Drive wheels of a parcel robot need a tread that grips a smooth steel deck without marking it, 4,000 a year. The aluminium hub, measured from its inner face, is 24 mm wide and 55 mm across, with a raised rim of 66 mm diameter from 7 to 17 mm, pierced across by twelve 3.5 mm holes on a 60 mm circle; the axle runs 38 mm above the deck. Each wheel carries up to 80 N and passes 3.4 N m at peak, in both directions.

Axle height fixes the outside diameter at 76 mm, which leaves 5 mm of tread over the rim. TPU can be injected straight onto the hub, so there is no separate ring to stretch on or glue.

It flows round both sides of the rim and through the twelve holes, and so locks itself in every direction. At the 30 mm hole radius the peak torque is 3.4 / 0.030 = 113 N. The twelve plugs have 115 mm² of section, so even if they sheared on one side only they would see about 1 MPa.

The shoulders slope down to 61 mm at the sides, with the tread's corners rounded at 4 mm. Two shallow grooves run round the tread, and each shoulder has 36 notches. The grooves undercut the mould, so two slides form the tread.

The part in build123d (millimetres):

```python
"""Tyre."""

import math
from build123d import *

def toward(u, v, length, angle):
    return u + length * math.cos(math.radians(angle)), v + length * math.sin(math.radians(angle))


WHEEL_D = 76
WHEEL_W = 24
HUB_D = 55
HUB_RIM_D = 66
HUB_RIM_INSET = 7
RIM_HOLE_D, RIM_PCD, RIM_HOLES = 3.5, 60, 12  # the tyre is moulded through these holes in the rim, which key it
TYRE_SIDE_D, TYRE_SHOULDER, TREAD_GROOVE, TREAD_GROOVE_PITCH, TREAD_NOTCHES = 61, 6, 0.8, 5, 36
RIM_HOLE_PLACES = [toward(0, 0, RIM_PCD / 2, 360 * k / RIM_HOLES) for k in range(RIM_HOLES)]

side, tread, face, rim = TYRE_SIDE_D / 2, WHEEL_D / 2, HUB_D / 2, HUB_RIM_D / 2
slope = math.degrees(math.atan2(TYRE_SHOULDER, tread - side))
with BuildPart() as tyre:
    with BuildSketch(Plane.XZ) as section:
        Polygon((face, 0), (side, 0), (tread, TYRE_SHOULDER), (tread, WHEEL_W - TYRE_SHOULDER), (side, WHEEL_W), (face, WHEEL_W), (face, WHEEL_W - HUB_RIM_INSET), (rim, WHEEL_W - HUB_RIM_INSET), (rim, HUB_RIM_INSET), (face, HUB_RIM_INSET), align=None)
        fillet(section.vertices().group_by(Axis.X)[-1], 4)
        with Locations((tread, WHEEL_W / 2)), GridLocations(0, TREAD_GROOVE_PITCH, 1, 2):
            Circle(TREAD_GROOVE, mode=Mode.SUBTRACT)
    revolve(axis=Axis.Z)
    with Locations(*[(x, y, WHEEL_W / 2) for x, y in RIM_HOLE_PLACES]):
        Cylinder(RIM_HOLE_D / 2, WHEEL_W - 2 * HUB_RIM_INSET)
    for z, way in ((TYRE_SHOULDER / 2, -1), (WHEEL_W - TYRE_SHOULDER / 2, 1)):  # notches in both shoulders
        with PolarLocations((side + tread) / 2, TREAD_NOTCHES), Locations(Location((0, 0, z), (0, way * slope, 0))):
            Box(2 * TYRE_SHOULDER + 1, 1.4, 1.2, mode=Mode.SUBTRACT)

result = tyre.part
```
